Two folding arms of a small drone turn about upright pins, and something must hold the tops of both hinges and stop both arms. Datum: midpoint between the pins, y aft, in mm.

- Pins: 2.5 across, at (±29, 0). A retaining clip sits on each, 1.6 above the posts' tops.
- Four posts at (±20.2, ±5), tops level, for 1.6 x 6 thread-forming screws.
- Each arm has a stop lug round its pin: 76° of arc, radius 2.95 to 5, rising 1.6 past the arm's top face, which is 0.1 below the posts' tops.
- On the right, the lug's middle travels from -36.5° to +81.5°, measured from the x axis toward aft; the left mirrors it.
- A hand may push 10 N on an arm, 57 from its pin.
- Springs press each arm upward with up to 27 N.
- An aerial stands between the hinges, back to y = -4.5.
- 50,000 a year.

A flat part does all of this if its outline forms the stops. One plate spans both hinges and keeps the pins' tops at one spacing. It is 1.5 mm thick, which leaves 0.1 mm under the clips.

Round each pin the plate narrows to an eye of 2.7 mm radius over 194°, which is the lug's 76° plus 118° of travel. A step at each end of that gap stops the arm.

The hand's push makes 570 N mm. At a radius of 4 mm that is 143 N on 3.1 mm² of edge, or 46 MPa. Aluminium 7075-T6 carries this with a wide margin and stays light.

A bar from y = 1 to 5.5 joins the two sides, behind the aerial. The holes are 2.58 mm for the pins and 1.8 mm for the screws. They are pierced first, then the outline is blanked, and tumbling takes off the burrs.

The model, in build123d:

```python
"""Hinge plate. Here the pins stand at y = 34, so the origin lies 34 ahead of the midpoint between them; z = 0 is the plate's underside, on the posts' tops."""

from math import atan2, cos, degrees, radians, tan
from build123d import *

DRAFT = 0.8
SIDES = (1, -1)  # right, left
HINGE_CLEAR = 1.8
FRONT_MOTOR = (75, 0)
FRONT_HINGE = (29, 34)
FRONT_FOLD = 118
PLATE_T = 1.5
PLATE_R = 5
PLATE_EYE = 2.7
PLATE_SCREW, PLATE_BAR = (-8.8, 5), (1, 5.5)  # from the hinge
PIN_HOLE = 2.58
STOP_ARC = 76
FRONT_SWEEP = degrees(atan2(FRONT_MOTOR[1] - FRONT_HINGE[1], FRONT_MOTOR[0] - FRONT_HINGE[0]))
PLATE_POSTS = [(FRONT_HINGE[0] + PLATE_SCREW[0], FRONT_HINGE[1] + way * PLATE_SCREW[1]) for way in SIDES]
ADD = Mode.ADD
CUT = Mode.SUBTRACT
TOOL = Mode.PRIVATE


def slope(angle):
    return tan(radians(angle))


def pairs(points):
    """Each point on the right and on the left."""
    return [(side * x, *rest) for x, *rest in points for side in SIDES]


def outline(*corners):
    """A polygon through (u, v), or (u, v, corner radius)."""
    clockwise = sum(a[0] * b[1] - a[1] * b[0] for a, b in zip(corners, corners[1:] + corners[:1])) < 0
    face = Face(Wire.make_polygon([corner[:2] for corner in (corners[::-1] if clockwise else corners)]))
    for u, v, radius in (corner for corner in corners if len(corner) == 3 and corner[2]):
        face = face.fillet_2d(radius, [face.vertices().sort_by_distance((u, v, 0))[0]])
    return face


def level(axis, at):
    """The sketch plane square to an axis: u, v are x, y for "z"; x, z for "y"; y, z for "x"."""
    return {"z": Plane.XY.offset(at), "y": Plane.XZ.offset(-at), "x": Plane.YZ.offset(at)}[axis]


def pad(sketch, start, end, axis="z", draft=0.0, mode=ADD, place=Location()):
    """Extrudes a sketch along an axis; with draft it narrows toward the end."""
    solid = extrude(sketch, abs(end - start), taper=draft, mode=TOOL).solid()
    solid = place * level(axis, start).location * (solid.mirror(Plane.XY) if (end > start) == (axis == "y") else solid)
    return solid if mode == TOOL else add(solid, mode=mode)


def post(d, points, start, end, axis="z", draft=DRAFT, mode=ADD, place=Location()):
    """Round bosses that narrow toward their end."""
    plane, length = level(axis, start), abs(end - start)
    way = plane.z_dir * (-1 if (end > start) == (axis == "y") else 1)
    planes = [Plane(plane.from_local_coords(point), x_dir=plane.x_dir, z_dir=way) for point in points]
    solids = [place * (Solid.make_cone(d / 2, d / 2 - length * slope(draft), length, at) if draft else Solid.make_cylinder(d / 2, length, at)) for at in planes]
    return solids if mode == TOOL else add(solids, mode=mode)


def holes(d, points, start, end, axis="z", draft=0.0, place=Location()):
    post(d, points, start, end, axis, draft, CUT, place)


def plate_outline():
    """The plate that bridges the front hinges, as (x, y, radius). Each arm's stop runs between the two steps beside its eye."""
    (x, front), (_, back) = PLATE_POSTS[::-1]
    bar_front, bar_back = (FRONT_HINGE[1] + y for y in PLATE_BAR)
    start, sweep = FRONT_SWEEP - STOP_ARC / 2, FRONT_FOLD + STOP_ARC

    def on_rim(angle, radius, corner=0.0):
        point = Vector(*FRONT_HINGE) + Vector(radius, 0).rotate(Axis.Z, angle)
        return (point.X, point.Y, corner)

    eye = [on_rim(start + sweep * k / 6, PLATE_EYE / cos(radians(sweep / 6)), PLATE_EYE - 0.1) for k in (1, 3, 5)]
    right = [(x - 2.5, bar_front, 3), (x - 2.5, front - 2.5, 2.4), (x + 1.4, front - 2.5, 2.4), (x + 3.4, front + 0.4, 1), on_rim(start, PLATE_R), on_rim(start, PLATE_EYE), *eye,
             on_rim(start + sweep, PLATE_EYE), on_rim(start + sweep, PLATE_R), (x + 3.4, back - 0.4, 1), (x + 1.4, back + 2.5, 2.4), (x - 1.2, back + 2.5, 2.4), (x - 3.2, bar_back, 2)]
    return right + [(-u, v, radius) for u, v, radius in reversed(right)]


with BuildPart() as part:
    pad(outline(*plate_outline()), 0, PLATE_T)
    holes(PIN_HOLE, pairs([FRONT_HINGE]), 0, PLATE_T)
    holes(HINGE_CLEAR, pairs(PLATE_POSTS), 0, PLATE_T)

result = part.part
```
